Two of these blocks rub the rim of a road bicycle's rear wheel to stop it.

Datum: the shoe bolt's axis and the back of the metal holder; depth is measured toward the wheel.

- Holder pocket: at its mouth, 8 mm deep, it is 54.9 mm long and 10.4 mm wide at the middle, curved to follow the rim. Its floor is 2 mm deep at the bolt and falls away toward the ends.
- A steel core must be held inside for the bolt: a boss of 8.2 by 9 mm from 2 to 8 mm deep, and a spine 46 mm long, 5.6 mm wide and 1.8 mm thick at the 8 mm end, with six 2.5 mm holes.
- The rubbing face lies 12.5 mm deep when new.
- Pressure on the rim up to 750 N, drag 250 N.
- It must grip in the wet and show when it is worn out, before metal reaches the rim.
- 200,000 a year.

The block must grip a wet rim, wear evenly and never let go of its core. It is a hard EPDM compound with friction fillers, moulded and cured round the primed core. Rubber runs through the spine's six holes, so the pad is locked to the steel as well as bonded.

The back copies the pocket with 0.1 mm of clearance at the sides, and the core's boss is left bare at the floor so that the bolt doesn't squeeze rubber. Outside the pocket the block stands 4.5 mm high, with 6° of draft.

Four chevron grooves, 1.6 mm wide along the pad, give water a way out of the face. They are 2 mm deep, and when they are gone the pad is worn out, with 2.5 mm of rubber still over the steel. The grooves leave roughly 390 mm² of face, so 750 N gives about 2 MPa.

The model, in CadQuery:

```python
"""Pad."""

import math

import cadquery as cq

PLAY = 0.1
HOLDER_L, HOLDER_W, HOLDER_DEPTH, WALL = 57.5, 13, 8, 1.3
TOP_SAG, RIM_SAG, END_BULGE, FLOOR_DROP = 3.2, 1.2, 1.5, 5.4
PAD_FACE, CHEVRONS = 12.5, (5, 16)
CORE_W, CORE_L, CORE_T, FLOOR = 8.2, 9, 6, 2  # the threaded boss of the core that the pad is moulded round
SPINE_W, SPINE_L, SPINE_T, SPINE_SAG = 5.6, 46, 1.8, 1.3  # the core's spine lies inside the rubber and holds it in the pocket
SPINE_HOLE, SPINE_HOLES = 2.5, (9, 14.5, 20)  # the rubber runs through them


def shoe_outline(inset):
    """The shoe's curved outline; its lower edge follows the rim."""
    half, end = HOLDER_W / 2 - inset, HOLDER_L / 2 - END_BULGE - inset
    top, low = TOP_SAG - half, RIM_SAG + half
    middle = (top + low) / 2
    outline = (
        cq.Workplane("XY")
        .moveTo(top, -end)
        .threePointArc((-half, 0), (top, end))
        .threePointArc((middle, end + END_BULGE), (low, end))
        .threePointArc((half, 0), (low, -end))
        .threePointArc((middle, -end - END_BULGE), (top, -end))
        .close()
        .val()
    )
    return outline.fillet2D(3.6 - inset, outline.Vertices())


def shrink(outline, step):
    """The outline with each of its arcs moved inwards by a step."""
    arcs = []
    for arc in outline.Edges():
        centre = arc.arcCenter()
        points = [arc.positionAt(t) for t in (0, 0.5, 1)]
        hollow = (points[1] - centre).dot(points[1]) < 0
        move = -step if hollow else step
        arcs.append(cq.Edge.makeThreePointArc(*[p - (p - centre).normalized() * move for p in points]))
    return cq.Wire.assembleEdges(arcs)


def from_rim(outline, height, angle):
    """A drafted prism that stands on the holder's rim."""
    step = abs(height) * math.tan(math.radians(angle))
    rim = shrink(outline, 0).moved(cq.Location((0, 0, -HOLDER_DEPTH)))
    far = shrink(outline, step).moved(cq.Location((0, 0, height - HOLDER_DEPTH)))
    return cq.Workplane(obj=cq.Solid.makeLoft([rim, far], True))


def pocket(inset):
    """The room for the pad in its holder; its floor is flat under the core."""
    end, flat = HOLDER_L / 2 + 1, CORE_L / 2 + 0.5
    run = end - flat
    radius = (run**2 + FLOOR_DROP**2) / (2 * FLOOR_DROP)
    mid_y, mid_z = flat + run / 2, -FLOOR - radius + math.sqrt(radius**2 - (run / 2) ** 2)
    above = (
        cq.Workplane("YZ")
        .moveTo(-flat, -FLOOR)
        .lineTo(flat, -FLOOR)
        .threePointArc((mid_y, mid_z), (end, -FLOOR - FLOOR_DROP))
        .lineTo(end, 5)
        .lineTo(-end, 5)
        .lineTo(-end, -FLOOR - FLOOR_DROP)
        .threePointArc((-mid_y, mid_z), (-flat, -FLOOR))
        .close()
        .extrude(HOLDER_W, both=True)
    )
    # the floor's outer edges: clear of the rim, and not the lines where the flat meets the curves
    return (
        from_rim(shoe_outline(inset), HOLDER_DEPTH, 2)
        .cut(above)
        .edges()
        .filter(lambda e: e.BoundingBox().zmin > 0.5 - HOLDER_DEPTH and abs(abs(e.Center().y) - flat) > 0.1)
        .fillet(0.6)
    )


def core_boss(height):
    return (
        cq.Workplane("XY", origin=(0, 0, -FLOOR - CORE_T))
        .box(CORE_W, CORE_L, height, centered=(True, True, False))
        .edges("|Z")
        .fillet(2.5)
    )


def core_spine():
    """The spine that follows the pad's curve, with the foot of the boss."""
    end, half = (SPINE_L - SPINE_W) / 2, SPINE_W / 2
    radius = (end**2 + SPINE_SAG**2) / (2 * SPINE_SAG)
    sin, cos = end / radius, (radius - SPINE_SAG) / radius
    outer = (SPINE_SAG - half * cos, end + half * sin)
    tip = (SPINE_SAG + half * sin, end + half * cos)
    inner = (SPINE_SAG + half * cos, end - half * sin)
    return (
        cq.Workplane("XY", origin=(0, 0, -FLOOR - CORE_T))
        .moveTo(outer[0], -outer[1])
        .threePointArc((-half, 0), outer)
        .threePointArc(tip, inner)
        .threePointArc((half, 0), (inner[0], -inner[1]))
        .threePointArc((tip[0], -tip[1]), (outer[0], -outer[1]))
        .close()
        .extrude(SPINE_T)
        .union(core_boss(SPINE_T))
        .edges("|Z")
        .filter(lambda e: abs(e.Center().y) < CORE_L and abs(abs(e.Center().x) - half) < 0.3)
        .fillet(1)
    )


SPINE_PLACES = [(SPINE_SAG * (2 * y / (SPINE_L - SPINE_W)) ** 2, side * y) for y in SPINE_HOLES for side in (1, -1)]


def make_pad_core():
    holes = (
        cq.Workplane("XY", origin=(0, 0, -FLOOR - CORE_T - 1))
        .pushPoints(SPINE_PLACES)
        .circle(SPINE_HOLE / 2)
        .extrude(SPINE_T + 2)
    )
    return core_spine().cut(holes).union(core_boss(CORE_T))


pad = from_rim(shoe_outline(WALL + PLAY), HOLDER_DEPTH - PAD_FACE, 6).union(pocket(WALL + PLAY))

for y in CHEVRONS:
    for side in (1, -1):
        corners = [(-7, y - 5), (1.5, y), (10, y - 5), (10, y - 3.4), (1.5, y + 1.6), (-7, y - 3.4)]
        chevron = (
            cq.Workplane("XY", origin=(0, 0, -PAD_FACE))
            .polyline([(px, side * py) for px, py in corners])
            .close()
            .extrude(2)
        )
        pad = pad.cut(chevron)  # the pad is worn out when these are gone

result = pad.cut(make_pad_core())
```
